One end of a small motor's shaft drives a mop through a worm gear, and this part is the worm. The wheel is acetal with 30 teeth, normal module 1, 20° pressure angle. Its teeth slant 7.18° right-handed and are 6 mm wide; pitch diameter 30.24 mm, tip diameter 32.25 mm. The axes cross at 90°, 19.12 mm apart, and the ratio is 30 to 1.

The shaft is plain 3 mm steel, 5,400 rpm. It passes right through, and gives this worm 8.5 mN m. The shaft's other end drives a second mop, so if only this worm's mop jams, this worm takes all that the motor gives. That is about 45 × 2.2 / 4 = 25 mN m, since the motor would stall at 4 A with 45 mN m, but its driver holds it to 2.2 A. Along the shaft there is room for 15 mm, centred on the wheel's axis. The gearbox is greased once for life and gets warm, since the motor is next to it. We need 30,000 a year.

A single-start thread gives 30 to 1. The centre distance leaves a pitch diameter of 2 × 19.12 - 30.24 = 8 mm. The lead is then 3.17 mm, and its lead angle of 7.18° matches the slant of the wheel's teeth. The thread is right-handed like them. Tip and root diameters are 10 and 5.5 mm.

The worm is 12 mm long. The wheel's tips reach past its pitch circle over 2 × √(16.12² - 15.12²) = 11.2 mm, so the thread covers that.

Brass slides well on acetal and carries heat away from the mesh, where a plastic worm would soften first. Free-cutting C360 bar is turned, bored and threaded on one automatic lathe, so the thread runs true to the bore. The bore is 2.98 mm, pressed on the plain shaft, and 1.26 mm of wall remains under the thread. No key or screw is needed.

CAD program (build123d, mm):

```python
"""Right-hand worm. hand: 1 for a right-hand thread, -1 for a left-hand one."""

import math
from build123d import *

WORM_MODULE = 1
WORM_D = 8
WORM_L = 12
WORM_HELIX = math.degrees(math.asin(WORM_MODULE / WORM_D))  # the worm's lead angle, and the slant of the wheel's teeth
WORM_AXIAL = WORM_MODULE / math.cos(math.radians(WORM_HELIX))
WORM_LEAD, WORM_ROOT_GAP, WORM_BORE = math.pi * WORM_AXIAL, 0.76, 2.98


def disc(d, x=0, y=0):
    return Sketch([Face(Wire.make_circle(d / 2, Plane((x, y, 0))))])


def poly(*points):
    """An outline through the points; a third number rounds that corner."""
    face = Face(Wire.make_polygon([p[:2] for p in points]))
    for x, y, r in (p for p in points if len(p) > 2 and p[2]):
        face = face.fillet_2d(r, [face.vertices().sort_by_distance((x, y, 0))[0]])
    return Sketch([face if face.normal_at().Z > 0 else -face])


def prism(sketch, z0, z1, draft=0):
    """The sketch at z0, drawn to z1; its sides lean in by the draft."""
    way, solids = Vector(0, 0, 1 if z1 > z0 else -1), []
    for face in [f for s in (sketch if isinstance(sketch, list) else [sketch]) for f in s.faces()]:
        solid = Solid.extrude(Pos(0, 0, z0) * face, way * abs(z1 - z0))
        sides = [f for f in solid.faces() if abs(f.normal_at().Z) < 0.5]
        solids.append(solid.draft(sides, Plane((0, 0, z0), z_dir=way), draft) if draft else solid)
    return Part(solids)


def put(*shapes):
    add([solid for shape in shapes for solid in shape.solids()])


def cut(*shapes):
    add([solid for shape in shapes for solid in shape.solids()], mode=Mode.SUBTRACT)


hand = 1

tip, root = WORM_D / 2 + WORM_MODULE, WORM_D / 2 - 1.25 * WORM_MODULE
flank = (tip + 0.1 - root) * math.tan(math.radians(20))
section = Plane.XZ.location * poly((root, -WORM_ROOT_GAP / 2), (tip + 0.1, -WORM_ROOT_GAP / 2 - flank), (tip + 0.1, WORM_ROOT_GAP / 2 + flank), (root, WORM_ROOT_GAP / 2)).face()
groove = Solid.sweep(section, Wire([Edge.make_helix(WORM_LEAD, WORM_LEAD, root, lefthand=hand < 0)]), is_frenet=True)
with BuildPart() as worm:
    put(Rot(0, 0, 40) * prism(disc(2 * tip) - disc(WORM_BORE), -WORM_L / 2, WORM_L / 2))
    for k in range(-3, 3):
        cut(Pos(0, 0, k * WORM_LEAD) * groove)

result = worm.part
```
